A hydraulic door closer has an oil-filled bore that must be closed at both ends, and one part should serve both. Measured from a plane at the aluminium body's end, there is a 35 mm recess to 2.3 mm deep, a 32.4 mm seal seat to 5.6 mm, and an M32 x 1.5 thread from there to 14 mm. The seal is a 30 x 1.5 mm O-ring. At one end the part stops the piston with its face 13 mm deep, and holds oil that peaks at 7.6 MPa. At the other it carries a 1 mm flat washer, bore 13.4 mm, from a face 11 mm deep, and centres a coil spring of 13.8 mm inside diameter; the springs push with up to 1,530 N. It should end about level with the end face, which slopes from 0.2 to 1.1 mm behind that plane. We need 400,000 a year.

The worst load is oil on the seal's area: 7.6 MPa × 824 mm² is about 6.3 kN. The 4.4 mm of full M32 thread shears at its 30.4 mm minor diameter, where metal fills about three quarters of the length: some 315 mm². That makes only some 20 MPa, so aluminium will do. I die-cast it in A380 with its key socket, then turn the outside and the thread in one set-up.

The 34.8 mm flange seats in the recess, its outer face 1 mm behind the datum plane, about level with the lowest edge of the sloping end face. Behind it a groove of 30 mm diameter squeezes the O-ring by 20% in its 32.4 mm seat. A 13 mm spigot, 2 mm high, does both inner jobs: it stops the piston at one end, and at the other it passes through the washer and centres the spring.

A 19 mm hexagon key turns it. The socket is 6 mm deep with 3 degrees of draft for the casting die, so it starts at 19.8 mm across flats and narrows to just over 19. That leaves 6 mm of metal behind it at the spigot.

The model, in FreeCAD:

```python
"""End plug. The spigot stops the piston at one end of the bore and centres the spring at the other.

z = 0 is the plug's outer face, 1 mm behind the plane at the body's end; z runs into the body.
"""

import math
import FreeCAD as App
import Part
from FreeCAD import Vector

PLUG_M = 32
PLUG_RECESS, PLUG_SEAT, PLUG_KEY, PLUG_KEY_DEPTH = 35, 32.4, 19, 6
PLUG_FLANGE, PLUG_GROOVE, PLUG_NECK, PLUG_T, PLUG_L, SPIGOT_D = 1.3, 2.3, 4.6, 10, 12, 13
PLUG_RING = (30, 1.5)

ORIGIN, Z = Vector(0, 0, 0), Vector(0, 0, 1)


def turned(profile):
    """A round body about the Z axis, from (diameter, height) corners."""
    points = [Vector(d / 2, 0, z) for d, z in profile]
    return Part.Face(Part.makePolygon(points + points[:1])).revolve(ORIGIN, Z, 360)


PLUG_PROFILE = [(PLUG_RECESS - 0.2, 0), (PLUG_RECESS - 0.2, PLUG_FLANGE), (PLUG_SEAT - 0.15, PLUG_FLANGE), (PLUG_SEAT - 0.15, PLUG_GROOVE),
                (PLUG_RING[0], PLUG_GROOVE), (PLUG_RING[0], PLUG_NECK), (PLUG_M, PLUG_NECK), (PLUG_M, PLUG_T - 1), (PLUG_M - 2, PLUG_T)]

plug = turned([(0, 0), *PLUG_PROFILE, (SPIGOT_D, PLUG_T), (SPIGOT_D - 0.3, PLUG_L), (0, PLUG_L)])
root = [e for e in plug.Edges if isinstance(e.Curve, Part.Circle) and abs(e.Curve.Radius - SPIGOT_D / 2) < 1e-4]
plug = plug.makeFillet(0.2, root)  # root of the spigot

# for a hexagon key, ISO 2936
flat = PLUG_KEY / 2 + 0.4  # from the axis to each side
corner = 1.5
draft = PLUG_KEY_DEPTH * math.tan(math.radians(3))
side = (flat - corner) / math.cos(math.pi / 6)  # between corner centres, and from the axis to each

# one slab behind each side, one sector of a cone in each corner
slab = Part.Face(Part.makePolygon([
    Vector(0, -side / 2, 0),
    Vector(flat, -side / 2, 0),
    Vector(flat - draft, -side / 2, PLUG_KEY_DEPTH),
    Vector(0, -side / 2, PLUG_KEY_DEPTH),
    Vector(0, -side / 2, 0),
])).extrude(Vector(0, side, 0))
centre = Vector(side, 0, 0)
sector = Part.makeCone(corner, corner - draft, PLUG_KEY_DEPTH, centre, Z, 60).rotated(centre, Z, -30)

pieces = [slab.rotated(ORIGIN, Z, 30 + 60 * i) for i in range(6)]
pieces += [sector.rotated(ORIGIN, Z, 60 * i) for i in range(6)]
key = pieces[0].multiFuse(pieces[1:]).removeSplitter()
floor = [e for e in key.Edges if all(v.Z > PLUG_KEY_DEPTH - 1e-4 for v in e.Vertexes)]
key = key.makeFillet(0.6, floor)

result = plug.cut(key)
Part.show(result)
```
